The handle shaft of a switch passes through a 2.5 mm steel end wall, too thin to hold it straight. Design a second bearing for it, mounted on the wall's inner face.

All positions are from that face and the shaft's axis. The shaft is 19.7 mm in diameter. Its 28 mm collar begins 40 mm inside the wall and should run against your part. A drive arm in that collar, 54 mm from the wall, takes up to 460 N across the shaft, mainly up or down, when the handle is pulled with 200 N. That puts about 700 N on your bearing.

An interlock slide, 52 mm wide and 3 mm thick, lies close against the wall, centred on the shaft, and moves 18 mm up and down. It must pass freely. Above, a latch lever dips to 25 mm from the shaft's axis.

The switch is built 1,200 times a year, without large press tools.

A bearing some 40 mm behind the wall turns one thin hole into a proper pair. The slide has to run between them, so the bracket must bridge it. A hat section does that: two feet on the wall, two legs and a web with the hole.

The web's far face is 40 mm from the wall, where the shaft's collar runs against it. The hole is 20 mm, a loose fit for a shaft turned slowly by hand. Over 3 mm of sheet the pressure is 700 / (19.7 x 3) = 12 MPa.

The legs stand 59 mm apart inside, which leaves 3.5 mm on each side of the slide. Top and bottom are open, so it can travel. The bracket is 48 mm high, and its upper edge stays 1 mm below the latch lever. Load up or down bends the legs edgewise, where they are stiff: 700 x 40 / (2 x 3 x 48² / 6) = 12 MPa.

It is laser cut from 3 mm S355 and bent four times. The feet have about 18 mm of flat for spot welds. Wall and bracket are powder coated together, with the bore masked.

The model, in CadQuery:

```python
"""Pivot bracket."""

import cadquery as cq

PLATE = 3
LENGTH = 478
END = LENGTH / 2
AXIS_Y = 120
BORE = 20
COLLAR = 14
DRIVE_Y = AXIS_Y + 65

m, deep = PLATE / 2, DRIVE_Y + COLLAR + PLATE / 2 - END

bracket = (
    cq.Workplane("XY")
    .workplane(offset=-24)
    .polyline([
        (-54, 0), (-31 + m, 0), (-31 + m, deep + m), (31 - m, deep + m), (31 - m, 0), (54, 0),
        (54, -PLATE), (31 + m, -PLATE), (31 + m, deep - m), (-31 - m, deep - m), (-31 - m, -PLATE), (-54, -PLATE),
    ])
    .close()
    .extrude(48)
)

# Inside of the bends, then outside
bracket = (
    bracket.edges("|Z")
    .filter(lambda e: abs(e.Center().x) < 53 and deep < e.Center().y < -m)
    .fillet(PLATE)
)
bracket = (
    bracket.edges("|Z")
    .filter(lambda e: abs(e.Center().x) < 53 and not deep < e.Center().y < -m)
    .fillet(2 * PLATE)
)

bracket = bracket.cut(cq.Workplane("XZ").circle(BORE / 2).extrude(PLATE - deep))

result = bracket
```
